- The leading one of two flexible blades on a scrubber's suction squeegee. It must let water in along the floor, yet hold the vacuum between the blades.
- Mounting face: on the squeegee body, hollow, radius 1,400 mm, 22 mm high. Its lower edge is 26 mm above the floor.
- Six M5 screws in that face, 36 mm above the floor, at 60, 190 and 300 mm each side of the middle. A thin steel band, 20 mm high, lies under their heads.
- Length along the face: 650 to 690 mm.
- Suction: through a hose port with a 28 mm bore.
- The blade folds back by about 3 mm in use and wears. It must be possible to level it and to lower it by about 4 mm in all.
- Wet grit, disinfectant.
- 300 a year for new machines, plus spares.

As a wearing part it should cost little, so the blade is die cut from flat 3 mm sheet. The steel band draws it into the 1,400 mm curve when the screws are tightened. Natural rubber is supple and stands abrasion; disinfectant ages it, which is acceptable in a part that is replaced anyway.

It is 46 mm high, so 26 mm hangs free below the body and can fold. The length is 675 mm.

Nine notches, 6 mm wide and 8 high, stand 70 mm apart along the lower edge and let the water in. Together they open 9 × 6 × 8 = 432 mm², less than the port's 616 mm². The air therefore runs fastest at the floor, where it has to pick up water.

The screw holes are upright slots, 5.5 mm wide, whose centres run from 2 mm below to 4 mm above the screws' line. They level the blade, set its fold and let it down as it wears.

The model, in build123d:

```python
"""Front blade."""

import math
from build123d import *

SIDES = (-1, 1)
CLEAR = {3: 3.4, 4: 4.5, 5: 5.5, 6: 6.6, 8: 9}  # ISO 273 clearance holes
WALL = 4
FRONT_BLADE_R = 1400
BLADE_T = 3
BLADE_H = 46
BLADE_SCREW_Z = 36
FRONT_BLADE_LENGTH = 676
BLADE_NOTCH = (6, 8)
FRONT_BLADE_SCREWS = (-300, -190, -60, 60, 190, 300)
BLADE_SLOT = (-2, 4)


def polar(radius, degrees):
    return radius * math.cos(math.radians(degrees)), radius * math.sin(math.radians(degrees))


def block(x0, x1, y0, y1, z0, z1):
    return Solid.make_box(x1 - x0, y1 - y0, z1 - z0, Plane((x0, y0, z0)))


def rolled(radius, t, height, length):
    """Strip rolled to an inside radius. It bulges toward +x, with the middle of its inside at the origin."""
    half = math.degrees(length / 2 / radius)
    section = Face(Wire.make_polygon([(*polar(r, -half), z)
                                      for r, z in ((radius, 0), (radius + t, 0), (radius + t, height), (radius, height))]))
    return Solid.revolve(section, 2 * half, Axis.Z).translate((-radius, 0, 0))


def on_roll(radius, alongs, z, out=0):
    """Places on rolled strip, so far along its inside; their z points outward."""
    return [Pos(-radius, 0, z) * Rot(0, 0, math.degrees(along / radius)) * Plane.YZ.offset(radius + out).location for along in alongs]


def screw_holes(spots, d):
    return [place * Solid.make_cylinder(d / 2, 4 * WALL, Plane.XY.offset(-2 * WALL)) for place in spots]


def screw_slots(spots, d, low, high):
    """Slots that run along the y axis of each place."""
    with BuildSketch(Plane.XY.offset(-2 * WALL)) as outline:
        SlotCenterPoint((0, (low + high) / 2), (0, high), d)
    return [place * Solid.extrude(outline.sketch.face(), (0, 0, 4 * WALL)) for place in spots]


def tapers(radius, taper, z):
    """The four corners that rolled strip loses where it narrows about z through (along, half height)."""
    (a, high), (b, middle), (c, low) = taper
    line = [(1.2 * (a - b), high + 0.2 * (high - middle)), (0, middle), (1.1 * (c - b), low - 0.1 * (middle - low))]
    corners = line + [(line[-1][0], line[0][1])]
    return [place * Solid.extrude(Face(Wire.make_polygon([(end * x, edge * y, 0) for x, y in corners])), (0, 0, 20))
            for end, place in zip(SIDES, on_roll(radius, (-b, b), z, -5)) for edge in SIDES]


def pierced_roll(radius, t, height, length, hole, alongs, z, notches=(), slot=None, taper=()):
    places = on_roll(radius, alongs, z, t / 2)
    with BuildPart() as strip:
        add(rolled(radius, t, height, length))
        add((screw_slots(places, hole, *slot) if slot else screw_holes(places, hole))
            + [p * block(-BLADE_NOTCH[0] / 2, BLADE_NOTCH[0] / 2, -1, BLADE_NOTCH[1], -5, 5) for p in on_roll(radius, notches, 0)],
            mode=Mode.SUBTRACT)
        if taper:
            add(tapers(radius, taper, height / 2), mode=Mode.SUBTRACT)
    return strip.part


def layer(radius, base, length, alongs):
    """The length and the holes of a strip on one radius, given those on the base radius."""
    return dict(radius=radius, length=length * radius / base, alongs=[a * radius / base for a in alongs])


FRONT_BLADE = dict(layer(FRONT_BLADE_R - BLADE_T, FRONT_BLADE_R, FRONT_BLADE_LENGTH, FRONT_BLADE_SCREWS), t=BLADE_T, height=BLADE_H,
                   hole=CLEAR[5], z=BLADE_SCREW_Z, notches=range(-280, 281, 70), slot=BLADE_SLOT)

result = pierced_roll(**FRONT_BLADE)
```
